We need a shelf in the drone's nose for two small battery packs, 6 a year. Datum: x aft from the nose, z up from the ground.

- Packs: one of 75 x 66 x 44 mm, centred at x 107, with a flatter one on top. Together 535 g, up to 3.8 g.
- Their underside is at z 218.
- Behind, a cross frame stands at x 120 to 124. Its window is 72 mm wide with the sill at z 214. The packs slide in through it from behind.
- At the sides the shelf is bonded to the shell. At z 214 the shell's inner half width grows from about 32 mm at x 58 to about 68 mm at x 120, and it is wider above.
- A stop block, 9 mm long and 60 wide, is bonded on at x 59 to 68.
- One 20 mm strap holds both packs. A hand reaches it only from behind the frame.

The space between sill and packs is 4 mm, so I use 4 mm birch plywood, laser-cut and sealed. The load is only 0.535 × 9.81 × 3.8 = 20 N.

Ahead of the frame the outline follows the shell at the shelf's underside. The shell widens upward, so the square-cut edge fits without bevelling. The front edge is at x 58, which just carries the stop block.

The strap decides the rear. I run a tongue 66 mm wide, as wide as the larger pack, through the window with 3 mm free at each side. It lies on the sill and ends at x 148. That leaves 24 mm behind the frame, enough for the 20 mm strap to go round the tongue where a hand can reach it. No slots are needed.

CAD program (CadQuery, mm):

```python
"""Nose shelf. Its tongue lies on the sill of the nose frame's window; the strap goes round the tongue, within reach.

x runs aft from the nose; z = 0 is the shelf's underside, which lies 214 above the ground.
"""

import math
import cadquery as cq

GLUE = 0.1  # bond line
POD_ROWS = [  # x, half width, belly, top, widest line, fullness above and below it
    (6, 8, 232, 248, 240, 2, 2),
    (34, 33, 215, 272, 241, 2, 2.1),
    (72, 56, 197, 301, 242, 2.1, 2.3),
    (120, 76, 181, 326, 244, 2.2, 2.5),
    (200, 97, 168, 355, 247, 2.2, 2.8),
    (290, 107, 165, 377, 250, 2.3, 3),
    (390, 110, 165, 380, 252, 2.4, 3),
    (560, 110, 165, 376, 255, 2.4, 3),
    (720, 107, 165, 378, 258, 2.5, 3),
    (850, 98, 166, 371, 262, 2.5, 3),
    (925, 88, 170, 361, 265, 2.5, 2.9),
    (1015, 73, 194, 348, 270, 2.6, 2.7),
    (1105, 56, 207, 335, 275, 2.8, 2.6),
]
POD_FRONT = POD_ROWS[0][0]
POD_END = POD_ROWS[-1][0]
POD_STATIONS = (POD_FRONT - 3, 28, 56, 87, 120, 155, 192, 230, *range(270, POD_END + 50, 40))
POD_DRAFT = 2
POD_WALL = 1.3
PLY = 4
NOSE_FRAME_X = 120
NOSE_SHELF_Z = 218
NOSE_SHELF_X = (58, 148)
AVIONICS_PACK = (75, 66, 44)


def row_at(rows, x):
    """The row at x, on curves that pass through the rows and never overshoot them."""
    k = min(max(sum(row[0] <= x for row in rows) - 1, 0), len(rows) - 2)

    def slope(i, j):
        near = rows[max(i - 1, 0):i + 2]
        rates = [(b[j] - a[j]) / (b[0] - a[0]) for a, b in zip(near, near[1:])]
        return 2 * rates[0] * rates[-1] / (rates[0] + rates[-1]) if rates[0] * rates[-1] > 0 else 0

    a, b = rows[k], rows[k + 1]
    h = b[0] - a[0]
    t = (x - a[0]) / h
    return [(1 + 2 * t) * (1 - t) ** 2 * a[j] + t * (1 - t) ** 2 * h * slope(k, j) + t * t * (3 - 2 * t) * b[j] + t * t * (t - 1) * h * slope(k + 1, j) for j in range(1, len(a))]


def pod_row(x):
    return row_at(POD_ROWS, x)


def full_round(angle, fullness):
    """A point of the unit superellipse, the angle counted from the top."""
    across, up = math.sin(angle), math.cos(angle)
    reach = (abs(across) ** fullness + abs(up) ** fullness) ** (-1 / fullness)
    return reach * across, reach * up


def pod_point(x, angle):
    half, belly, top, widest, above, below = pod_row(x)
    fullness, high = (above, top - widest) if math.cos(angle) > 0 else (below, widest - belly)
    across, up = full_round(angle, fullness)
    return cq.Vector(x, half * across, widest + (high - half * across * math.tan(math.radians(POD_DRAFT))) * up)


def pod_section(x, inset):
    points, ways = [], []
    for angle in (k * math.pi / 12 for k in range(13)):
        way = (pod_point(x, min(angle + 0.01, math.pi)) - pod_point(x, max(angle - 0.01, 0))).normalized()
        out = cq.Vector(0, -way.z, way.y)
        flare = (pod_point(x + 1, angle) - pod_point(x - 1, angle)).dot(out) / 2
        points.append(pod_point(x, angle) - out * (inset * math.hypot(1, flare)))
        ways.append(way)
    points[0].y = points[-1].y = 0
    ends = [ways[0] * (points[1] - points[0]).Length, ways[-1] * (points[-1] - points[-2]).Length]
    half = cq.Edge.makeSpline(points, tangents=ends, parameters=list(range(13)), scale=False)
    return cq.Face.makeFromWires(cq.Wire.assembleEdges([half, half.mirror("XZ")])).outerWire()


def pod_body(inset=0):
    """The pod's solid shape, or the room that lies inset inside it."""
    return cq.Solid.makeLoft([pod_section(x, inset) for x in POD_STATIONS]).clean()


def pod_slice(z, wall=POD_WALL):
    """The outline, laid on z = 0, of a level plate that is glued into the shell at height z."""
    level = cq.Face.makePlane(2400, 2400, (0, 0, z), (0, 0, 1))
    cut = pod_body(wall + GLUE).intersect(level).clean()
    return cut.Faces()[0].outerWire().translate(cq.Vector(0, 0, -z))


start, end = NOSE_SHELF_X
strip = cq.Workplane("XY", origin=(start, 0, 0)).box(
    NOSE_FRAME_X - start, 300, 4 * PLY, centered=(False, True, True)
)
tongue = cq.Workplane("XY", origin=(NOSE_FRAME_X, 0, 0)).box(
    end - NOSE_FRAME_X, AVIONICS_PACK[1], PLY, centered=(False, True, False)
)
result = (
    cq.Workplane("XY")
    .add(pod_slice(NOSE_SHELF_Z - PLY))
    .toPending()
    .extrude(PLY)
    .intersect(strip)
    .union(tongue)
)
```
